When a candy machine is idle or being wheeled about, its folded arm needs something to lie on. Design that support.

1. It stands on a deck of 1.5 mm steel sheet. The deck's upper face is the datum.
2. The deck has one 6.6 mm hole, right under the resting point. An M6 x 16 screw comes up through it.
3. The arm's lower edge, 18 mm wide, rests 44.5 mm above the deck.
4. A rubber pad, 10 mm across and 3 mm thick, is bonded on top to meet it.
5. The arm rests with about 30 N. If its drive runs against the support, it presses with 150 N.
6. Sugar falls here, and the deck is washed. A 230 V induction driver stands right below the screw hole, so no water may pass.

One per machine, 300 machines a year.

The arm at 44.5 mm less a 3 mm pad makes the post 41.5 mm high. It is round and fixed by one central screw, so it can be turned from 6061 bar and fitted at any angle.

Thin sheet dislikes a point load, so the foot is 34 mm across: 150 N over about 900 mm² presses with less than 0.2 MPa. From there a cone narrows to a 14 mm neck, just wide enough to carry the 10 mm pad. The slope has no ledge or corner to hold sugar, and water runs off it.

The foot is bedded in an unbroken ring of food-grade silicone round the hole: bare metal on sheet would let wash water creep under it and down the 6.6 mm hole onto the induction driver. The post is set straight down with the arm raised, so that the ring isn't smeared, and the screw is tightened while the silicone is wet. That leaves a thin film, which the rubber pad takes up in height. What squeezes out is wiped to a smooth fillet round the rim, so no sugar lodges there. The deck isn't washed until the silicone has cured, and a post that has been taken off gets a fresh ring.

The M6 thread is 16 mm deep. The screw passes 1.5 mm of deck and enters by 14.5 mm, so it tightens before it bottoms. Aluminium needs no coat in this wet place; tumbling smooths it for wiping.

CAD program (CadQuery, mm):

```python
"""Arm rest."""

import math
import cadquery as cq

PITCH = {6: 1.0}

LOWER_DECK_Z = 620
SHOULDER = (-385, 869)
UPPER_L = 220
UPPER_ANGLE = -57
ELBOW = (
    SHOULDER[0] + UPPER_L * math.cos(math.radians(UPPER_ANGLE)),
    SHOULDER[1] + UPPER_L * math.sin(math.radians(UPPER_ANGLE)),
)
LINK_R = 20
REST_PAD = (10, 3)
REST_H = round(ELBOW[1] - LINK_R - REST_PAD[1] - LOWER_DECK_Z, 1)
ARM_REST = [(0, 0), (17, 0), (17, 8), (7, 24), (7, REST_H - 0.5), (6.5, REST_H), (0, REST_H)]


def tapped(d, depth):
    """A blind thread up from the foot. It has three pitches of tap drill under it."""
    thread = cq.Workplane("XY").circle(d / 2).extrude(depth)
    tap_drill = cq.Workplane("XY").circle((d - PITCH[d]) / 2).extrude(depth + 3 * PITCH[d])
    return thread.union(tap_drill)


rest = cq.Workplane("XZ").polyline(ARM_REST).close().revolve(360, (0, 0), (0, 1))
rest = rest.cut(tapped(6, 16))  # the foot is bedded in silicone round it, which keeps water off the driver below

result = rest
```
